- Joins a robot joint's motor housing to its rear cover; holds the rotor's rear bearing and the brake. 500 a year, indoors.
- Datum: z = 0 on the motor housing's end face; angles seen from the rear.
- Motor housing: Ø124 spigot, 2 mm long, ending at z 0; eight M4 threads on Ø112 from 22.5°; dowel Ø3 at 180°, 4 mm out. Winding, Ø78 to 95, reaches z 0.5.
- Bearing: Ø52, z 0 to 7, must slide; 1.5 mm wave spring behind, 100 N.
- Brake: Ø85.9 from z 9.5; three M3 on Ø79 from 30°, reaching 6.5 mm in; dowel at 255°; 5 N m.
- Board carrier: Ø105.9 from z 26.5; four M3 on Ø100 from 45°.
- Cover: centred on the output tube by its own bearing; Ø124 bore, seat z 28.5; four M2.5 on Ø116 from 45°; dowel at 50°.
- Leads rise at radius 45, 0° and 180°; loops fill radii 45 to 60, ±33° about 0°, 90° and 180°.
- Hex key reaches in at z 29, 0° and 120°.

Nearly every interface is round and on one axis, so the part is turned from 6061-T6 bar from both ends, then milled and anodised.

A floor 10.5 mm thick carries the bearing and the brake. Its front has the 52.01 mm bearing seat, with a shoulder for the wave spring, and a 2 mm deep ring pocket that clears the winding by 1.5 mm. The brake sits 1 mm deep in the floor's rear. The floor there is still 7.5 mm thick, enough for the M3 screws' 6.5 mm reach.

Four bays, 16 mm wide, are milled down to the floor. They hold the lead loops and give the eight M4 heads a place, and they leave a 4 mm outer wall, which thins to 1.45 mm at the rear spigot. The pillars between them, about 18 mm wide, take the carrier's and cover's threads. Two arc slots let the leads through the floor.

The rear spigot is 123.9 mm, 0.1 mm under the cover's bore. Two notches, 1.5 mm deep, let the hex key pass.

CAD program (build123d, mm):

```python
"""Middle housing."""

import math
from build123d import *

PITCH = {2: 0.4, 2.5: 0.45, 3: 0.5, 4: 0.7, 5: 0.8, 6: 1.0}  # metric coarse
TAP_DRILL = {2: 1.6, 2.5: 2.05, 3: 2.5, 4: 3.3, 5: 4.2, 6: 5.0}
CLEARANCE = {2.5: 2.9, 3: 3.4, 4: 4.5, 5: 5.5, 6: 6.6}
RUN_OUT = 2  # pitches of plain drilled hole under a thread
REAM_STOCK, REAM_RUN_OUT = 0.2, 0.6  # a reamed hole is drilled this much smaller and deeper
SEAM, EDGE, LEAD = 0.2, 0.3, 0.5  # chamfers: at a seam, on a free edge, as a lead-in
SEAT_PLAY = 0.1
PILOT_PLAY = 0.01  # mean play of the sliding bearing seat, on the diameter
DOWEL_D, DOWEL_L, DOWEL_IN = 3, 10, 6  # ISO 8734; pressed in this far
DOWEL_TIGHT = DOWEL_D - 0.02
DOWEL_LOOSE = DOWEL_D + 0.2
BODY_D = 129
SPIGOT_D, SPIGOT_L, SKIRT_L = 124, 2, 1.9  # the housings' spigots
SPLINE_W = 14
RING_L = 23
BRIM_T = 4.5
FLANGE_T = 7.5
ROTOR_BEARING = (40, 52, 7, 3, 28)
WAVE_H = 1.5
FLOATING_SEAT_D = ROTOR_BEARING[1] + PILOT_PLAY  # the rear bearing slides in it, under the wave spring
HOUSING_L = 36.5
HOUSING_TOP = HOUSING_L + SPIGOT_L
TIE_PCD = 112
TIE_M = 4
TIE_N = 8
TIE_DOWEL_ANGLE = 180
TIE_START = 180 / TIE_N
MIDDLE_L = 28.5
MIDDLE_ROOM_D, MIDDLE_FLOOR, BRAKE_SEAT, MIDDLE_LIP_D = 94, 10.5, 9.5, 47.5
REAR_HUB_D, WINDING_POCKET_D, WINDING_POCKET = 60, 104, 2
MIDDLE_BAY = (52.5, 16, 26)  # radius, width and half angle of the four bays
LEAD_SLOT, LEAD_SLOT_N = (46.5, 9, 12), 2  # the same for the ways of the motor's and the thermistor's leads
ACCESS_NOTCH, ACCESS_DEPTH = (10, 5), 1.5  # through the spigot, for the driver of the motor hub's screws
COVER_L = 24
COVER_PCD = 116
COVER_M = 2.5
COVER_N = 4
COVER_START = 45
COVER_SCREW_L = 25
COVER_CBORE = 2.8
COVER_DOWEL_ANGLE = 50
BRAKE_D = 86
BRAKE_PCD = 79
BRAKE_M = 3
BRAKE_N = 3
BRAKE_START = 30
BRAKE_DOWEL_ANGLE = 255
SET_ANGLES = (0, 120)
CARRIER_D = 106
CARRIER_RIM = 1
CARRIER_PCD, CARRIER_M, CARRIER_SCREW_L = 100, 3, 16
BOARD_T = 1.6
POST_L = 7
BOARD_DEPTH = 7.4  # the drive board's top under the cover's face
Z_SPLINE = FLANGE_T
Z_RING = Z_SPLINE + SPLINE_W
Z_BRIM = Z_RING + RING_L
Z_HOUSING = Z_BRIM + BRIM_T
Z_MIDDLE = Z_HOUSING + HOUSING_TOP
Z_COVER = Z_MIDDLE + MIDDLE_L
Z_FACE = Z_COVER + COVER_L
Z_CARRIER = Z_COVER - SPIGOT_L
Z_BOARD_TOP = Z_FACE - BOARD_DEPTH
Z_DRIVE_BOARD = Z_BOARD_TOP - BOARD_T
Z_ENCODER_BOARD = Z_DRIVE_BOARD - POST_L - BOARD_T
CARRIER_SEAT = Z_ENCODER_BOARD - Z_CARRIER
CARRIER_L = CARRIER_SEAT + CARRIER_RIM
SPARE_THREAD = 1.5
COVER_THREAD = COVER_SCREW_L - COVER_L + COVER_CBORE + SPARE_THREAD
CARRIER_THREAD = CARRIER_SCREW_L - CARRIER_L + SPARE_THREAD
DOWEL_SEAT, DOWEL_SOCKET = DOWEL_IN + 0.5, DOWEL_L - DOWEL_IN + 1
MIDDLE_SECTION = [
    (SPIGOT_D, -SKIRT_L, EDGE), (BODY_D, -SKIRT_L, SEAM), (BODY_D, MIDDLE_L - SPIGOT_L, SEAM),
    (SPIGOT_D - SEAT_PLAY, MIDDLE_L - SPIGOT_L), (SPIGOT_D - SEAT_PLAY, MIDDLE_L, LEAD),  # the cover centres itself on the output tube
    (CARRIER_D, MIDDLE_L, EDGE), (CARRIER_D, MIDDLE_L - SPIGOT_L), (MIDDLE_ROOM_D, MIDDLE_L - SPIGOT_L, EDGE), (MIDDLE_ROOM_D, MIDDLE_FLOOR),
    (BRAKE_D, MIDDLE_FLOOR, EDGE), (BRAKE_D, BRAKE_SEAT), (MIDDLE_LIP_D, BRAKE_SEAT), (MIDDLE_LIP_D, ROTOR_BEARING[2] + WAVE_H),
    (FLOATING_SEAT_D, ROTOR_BEARING[2] + WAVE_H), (FLOATING_SEAT_D, 0, LEAD), (SPIGOT_D, 0)]
DOWN = (Align.CENTER, Align.CENTER, Align.MAX)


def polar(radius, angle):
    return radius * math.cos(math.radians(angle)), radius * math.sin(math.radians(angle))


def circle_of(pcd, count, start=0):
    return [polar(pcd / 2, start + k * 360 / count) for k in range(count)]


def seen_from(z, way, points):
    """Places for holes that start at height z and go in from above (way 1) or from below (-1)."""
    return Locations(*[Location((x, y, z), (0 if way > 0 else 180, 0, 0)) for x, y in points])


def drilled(d, depth):
    Cylinder(d / 2, depth, align=DOWN, mode=Mode.SUBTRACT)


def tapped(m, depth):
    drilled(m, depth)
    drilled(TAP_DRILL[m], depth + RUN_OUT * PITCH[m])


def reamed(d, depth):
    drilled(d, depth)
    drilled(round(d, 1) - REAM_STOCK, depth + REAM_RUN_OUT)


def section(corners):
    with BuildSketch(Plane.XZ) as half:
        Polygon(*[(d / 2, z) for d, z, *_ in corners], align=None)
        for d, z, size in (c for c in corners if len(c) == 3):
            corner = half.vertices().sort_by_distance((d / 2, z))[0]
            if size > 0:
                chamfer(corner, size)
            else:
                fillet(corner, -size)
    return half.sketch


def band(bore, outside, low, high, edge=0):
    """The section of a plain ring."""
    return section([(d, z, edge) if edge else (d, z) for d, z in ((bore, low), (outside, low), (outside, high), (bore, high))])


def access_notch_outline():
    with BuildSketch() as notch:
        with Locations((SPIGOT_D / 2, 0)):
            Rectangle(*ACCESS_NOTCH)
    return notch.sketch


def bays(radius, width, half_angle, count=COVER_N):
    with BuildSketch() as slots:
        with BuildLine(mode=Mode.PRIVATE) as middle:
            CenterArc((0, 0), radius, -half_angle, 2 * half_angle)
        with PolarLocations(0, count):
            SlotArc(middle.wire(), width)
    return slots.sketch


BRAKE_SCREWS_AT = circle_of(BRAKE_PCD, BRAKE_N, BRAKE_START)
COVER_SCREWS_AT = circle_of(COVER_PCD, COVER_N, COVER_START)
CARRIER_SCREWS_AT = circle_of(CARRIER_PCD, COVER_N, COVER_START)
TIE_SCREWS_AT = circle_of(TIE_PCD, TIE_N, TIE_START)
TIE_DOWEL_AT = polar(TIE_PCD / 2, TIE_DOWEL_ANGLE)
COVER_DOWEL_AT = polar(COVER_PCD / 2, COVER_DOWEL_ANGLE)
BRAKE_DOWEL_AT = polar(BRAKE_PCD / 2, BRAKE_DOWEL_ANGLE)

with BuildPart() as housing:
    revolve(section(MIDDLE_SECTION), Axis.Z)
    revolve(band(REAR_HUB_D, WINDING_POCKET_D, 0, WINDING_POCKET), Axis.Z, mode=Mode.SUBTRACT)
    extrude(Pos(0, 0, MIDDLE_FLOOR) * bays(*MIDDLE_BAY), MIDDLE_L, dir=(0, 0, 1), mode=Mode.SUBTRACT)
    extrude(bays(*LEAD_SLOT, LEAD_SLOT_N), MIDDLE_FLOOR, dir=(0, 0, 1), mode=Mode.SUBTRACT)
    for angle in SET_ANGLES:
        extrude(Location((0, 0, MIDDLE_L), angle) * access_notch_outline(), ACCESS_DEPTH, dir=(0, 0, -1), mode=Mode.SUBTRACT)
    with seen_from(MIDDLE_FLOOR, 1, TIE_SCREWS_AT):
        drilled(CLEARANCE[TIE_M], MIDDLE_FLOOR)
    with seen_from(BRAKE_SEAT, 1, BRAKE_SCREWS_AT):
        drilled(BRAKE_M, BRAKE_SEAT)  # tapped through
    with seen_from(BRAKE_SEAT, 1, [BRAKE_DOWEL_AT]):
        drilled(DOWEL_LOOSE, BRAKE_SEAT)
    with seen_from(MIDDLE_L - SPIGOT_L, 1, CARRIER_SCREWS_AT):
        tapped(CARRIER_M, CARRIER_THREAD)
    with seen_from(MIDDLE_L, 1, COVER_SCREWS_AT):
        tapped(COVER_M, COVER_THREAD)
    with seen_from(MIDDLE_L, 1, [COVER_DOWEL_AT]):
        reamed(DOWEL_TIGHT, DOWEL_SEAT)
    with seen_from(0, -1, [TIE_DOWEL_AT]):
        drilled(DOWEL_LOOSE, DOWEL_SOCKET)

result = housing.part
```
